Please design the coil former for a small contactor's magnet: 220 V, 50 Hz, 200,000 a year. Measure x along the magnet's axis from the fixed yoke, y and z across it.

- **Winding:** 7,200 turns of 0.09 mm wire, half its section copper, under 0.1 mm tape. Both ends leave at the +x, +z edge.
- **Core:** a leg 9 (y) x 11 mm (z), fixed up to x = 11.65. A moving leg enters from +x, a million times.
- **Return spring:** 16.4 mm outside, seated at x = 18.2, up to 2.9 N.
- **Base:** two ribs at y = ±8.5 support the part at z = -13 and confine it between x = -0.2 and 18.2.
- **Leads:** two barbed strips, 0.3 (y) x 3 mm (z), centred on y = ±3, z = 13.3, pressed in to x = 17.65. Wires are soldered to them near x = 21.5.

Room: y ±12.4, z -16 to 16.9, x up to 23.6. Cabinet air is -5 to 40 °C.

The winding sets the size. Its copper needs 7,200 x 0.00636 / 0.5 = 92 mm², so the space is 15.3 mm long and 6 mm deep. The flanges stand 0.2 mm above the tape, so the base ribs carry them and not the wire.

I mould it in flame-retardant PA6 with 30% glass. The glass stiffens the flanges against winding pressure and helps the lead posts keep their shape during soldering.

The bore is 9.4 x 11.4 mm at mid-length, 0.2 mm clear of the leg on each side. It widens towards both ends, because the mould halves meet in the middle. Slides form the winding space.

At mid-height the flange at the leads is 1.8 mm thick, the other 1.1 mm; draft thins both towards their rims. Two slots, about 0.8 mm deep, take the wire ends out past the layers; in the thinner flange they would leave less than 0.2 mm.

A low rim of 16.8 mm inside diameter centres the spring. Each post has a slot 2.6 mm deep for a lead, and the flange behind it stops the strip.

The model, in CadQuery:

```python
"""Bobbin, modelled about its mid-length on the magnet's axis: x = 0 here is x = 9.1 from the fixed yoke."""

import math

import cadquery as cq

WALL = 1.5
PLAY = 0.2
DRAFT = 0.6
BOTH = (1, -1)
STROKE = 3.1
MAGNET_Z = 23
CORE_X = -19.9
STACK = 11
YOKE = 5.5
LEG = 11.8
CENTRE_LEG = 9
POLE_X = CORE_X + YOKE + LEG
ARMATURE_X = POLE_X + STROKE + LEG + YOKE
BOBBIN_L, CHEEK, LEAD_CHEEK, TUBE, BUILD, TAPE_T = 18.2, 1.1, 1.8, 1.2, 6, 0.1
BOBBIN_X = CORE_X + YOKE + BOBBIN_L / 2
BOBBIN_END = BOBBIN_X + BOBBIN_L / 2
CHEEK_RISE = TUBE + BUILD + TAPE_T + PLAY
WINDING_END = BOBBIN_END - LEAD_CHEEK
LEAD_T = 0.3
LEAD_W = 3
LEAD_X, LEAD_Y, LEAD_Z = BOBBIN_END - CHEEK / 2, 3, 36.3
POST = 2.6
WIRE_SLOT_W, WIRE_SLOT_DEPTH = 1.2, 0.85
WIRE_SLOTS = [(0, TUBE), (-2 * LEAD_Y, BUILD - 1)]  # y and height over the core, for the winding's start and finish
RETURN_SPRING = {"wire": 0.75, "outer": 16.4, "active_coils": 2.25, "free_length": 13.4,
                 "fitted_length": ARMATURE_X - YOKE - BOBBIN_END}


def pocket(floor, width, height, depth):
    """A pocket centred on the workplane floor, which widens from there over its depth."""
    growth = 2 * depth * math.tan(math.radians(DRAFT))
    return (
        floor.rect(width, height)
        .workplane(offset=depth)
        .rect(width + growth, height + growth)
        .loft(ruled=True)
    )


post_x, post_z, seat_r = LEAD_X - BOBBIN_X, LEAD_Z - MAGNET_Z, RETURN_SPRING["outer"] / 2 + PLAY

# Upper half of the tube and cheeks, drafted from the middle plane, then mirrored
bobbin = (
    cq.Workplane("XY")
    .rect(BOBBIN_L - CHEEK, CENTRE_LEG + 2 * TUBE)
    .extrude(STACK / 2 + TUBE, taper=DRAFT)
    .faces(">Z").edges("|X").fillet(TUBE - PLAY)
)
for side, thickness in zip(BOTH, (LEAD_CHEEK, CHEEK)):
    cheek = (
        cq.Workplane("XY", origin=(side * (BOBBIN_L - thickness) / 2, 0, 0))
        .rect(thickness, CENTRE_LEG + 2 * CHEEK_RISE)
        .extrude(STACK / 2 + CHEEK_RISE, taper=DRAFT)
    )
    bobbin = bobbin.union(cheek)
bobbin = bobbin.mirror("XY", union=True)

# The bore widens from the middle to both ends
bore = pocket(cq.Workplane("YZ"), CENTRE_LEG + 2 * PLAY, STACK + 2 * PLAY, BOBBIN_L / 2)
bobbin = bobbin.cut(bore.mirror("YZ", union=True))

# Slots in the thick cheek take the ends of the winding out past its layers
for y, rise in WIRE_SLOTS:
    floor = cq.Workplane("XY", origin=(WINDING_END - BOBBIN_X, y, STACK / 2 + rise))
    bobbin = bobbin.cut(pocket(floor, 2 * WIRE_SLOT_DEPTH, WIRE_SLOT_W, CHEEK_RISE - rise))

# A rim seats the return spring
rim = (
    cq.Workplane("YZ", origin=(post_x, 0, 0))
    .circle(seat_r + 0.9)
    .circle(seat_r)
    .extrude(WALL)
)
bobbin = bobbin.union(rim)

# Two slotted posts for the coil leads
posts = (
    cq.Workplane("YZ", origin=(post_x, 0, post_z - 1.2))
    .pushPoints([(s * LEAD_Y, 0) for s in BOTH])
    .rect(LEAD_T + 2.2, LEAD_W + 4.6)
    .extrude(POST)
    .edges("|X").fillet(0.5)
)
lead_slots = (
    cq.Workplane("YZ", origin=(post_x, 0, post_z))
    .pushPoints([(s * LEAD_Y, 0) for s in BOTH])
    .rect(LEAD_T, LEAD_W)
    .extrude(POST)
)
bobbin = bobbin.union(posts).cut(lead_slots)

result = bobbin
```
